When the owner sets the 3 L tank into a disinfection robot, this piece receives its outlet, opens its valve and leads the liquid to the pump's hose. All heights are below the deck's flat underside, on the outlet's axis. The tank's spigot, 14 mm across, comes down through the deck to 6 mm; the deck's hole is 15.2 mm wide at the underside. The foot of its valve must be held at 1.5 mm, against a spring that then presses with about 4.3 N. Two posts for 2.9 mm tapping screws, with their tops at 11.5 mm, stand 19 mm either side of the axis. The hose, 6 mm outside and 4 mm inside and held by a spring band clamp, arrives from below, 4 mm off the axis; seen from above, the line of the posts is turned 40° anticlockwise from that direction. The joint must seal on every insertion against a hand's depth of disinfectant. 20,000 a year are needed.

I make this a cup with a pin in its middle. The pin rises from the floor to 1.5 mm below the deck and holds the valve open whenever the tank is in. It is 3.4 mm thick at its root and tapers for the mould.

The cup is 14.2 mm wide at its floor and opens upward, so the spigot finds its way in. An O-ring of 13.5 by 2 mm seals round it near the top, in a space 1.6 mm wide, which squeezes it by 20 %. I leave that groove open at the top and let the deck close it, so the core pulls straight out without a collapsing tool.

The pin occupies the centre, so the hose tail leaves the floor beside it. The tail is 4.5 mm at the root, 8 mm long, with a 2.6 mm bore. Two ears, 2.5 mm thick, take screws into the posts. Polypropylene suits the disinfectant.

CAD program (build123d, mm):

```python
"""Tank socket. z counts up from the floor the robot stands on: the deck's underside lies at z = 74. The outlet's axis is the z axis, and the posts stand along x."""

import math
from build123d import *

DRAFT = 1  # walls and bosses
RIB_DRAFT = 0.6  # ribs, bores and deep cores
WALL = 2.5
CLEAR = 3.3
SIDES = (-1, 1)  # left, right
DECK_Z = 77
DECK_T = 3
DECK_UNDER = DECK_Z - DECK_T
SPIGOT_D = 14
POPPET_FOOT = 72.5
SOCKET_EAR_R, SOCKET_TURN, SOCKET_EAR_Z, SOCKET_FLOOR, SOCKET_BARB_X = 19, 40, 62.5, 57, 4
BARB_D, BARB_BORE, BARB_L = 4.4, 2.4, 8


def tan(angle):
    return math.tan(math.radians(angle))


def polygon(points, radius=0):
    face = Face(Wire.make_polygon(points))
    return face.fillet_2d(radius, face.vertices()) if radius else face


def peg(x, y, d, z0, z1, angle=DRAFT):
    """A round boss or hole, d across at z0 and narrower toward z1."""
    plane, high = Plane((x, y, z0), x_dir=(1, 0, 0), z_dir=(0, 0, z1 - z0)), abs(z1 - z0)
    return Solid.make_cone(d / 2, d / 2 - high * tan(angle), high, plane) if angle else Solid.make_cylinder(d / 2, high, plane)


def turned(*points):
    """Revolves a section of (radius, z) about the z axis."""
    return Solid.revolve(polygon([(r, 0, z) for r, z in points]), 360, Axis.Z)


r, ear_z, top = SPIGOT_D / 2, SOCKET_EAR_Z, DECK_UNDER - 0.2
tail = Vector(SOCKET_BARB_X, 0).rotate(Axis.Z, -SOCKET_TURN)
with BuildPart() as socket:
    with BuildSketch(Plane.XY.offset(ear_z)):
        SlotCenterToCenter(2 * SOCKET_EAR_R, 10)
        with Locations(*[(s * SOCKET_EAR_R, 0) for s in SIDES]):
            Circle(CLEAR / 2, mode=Mode.SUBTRACT)
    extrude(amount=WALL)
    add(turned((0, SOCKET_FLOOR), (r + 2.3, SOCKET_FLOOR), (r + 2.5, ear_z), (r + 3.4, ear_z), (r + 3.2, top), (0, top)))
    add(turned((0, SOCKET_FLOOR + 2), (r + 0.1, SOCKET_FLOOR + 2), (r + 0.3, DECK_UNDER - 2.6), (r + 1.6, DECK_UNDER - 2.6), (r + 1.6, DECK_UNDER), (0, DECK_UNDER)), mode=Mode.SUBTRACT)  # O-ring 13.5 x 2, squeezed 20 %; the deck shuts its groove
    add(peg(0, 0, 3.4, SOCKET_FLOOR + 2, POPPET_FOOT))  # opens the poppet
    add(peg(tail.X, tail.Y, BARB_D + 0.1, SOCKET_FLOOR, SOCKET_FLOOR - BARB_L))
    add(peg(tail.X, tail.Y, BARB_BORE + 0.2, SOCKET_FLOOR - BARB_L, SOCKET_FLOOR + 3, RIB_DRAFT), mode=Mode.SUBTRACT)

result = socket.part
```
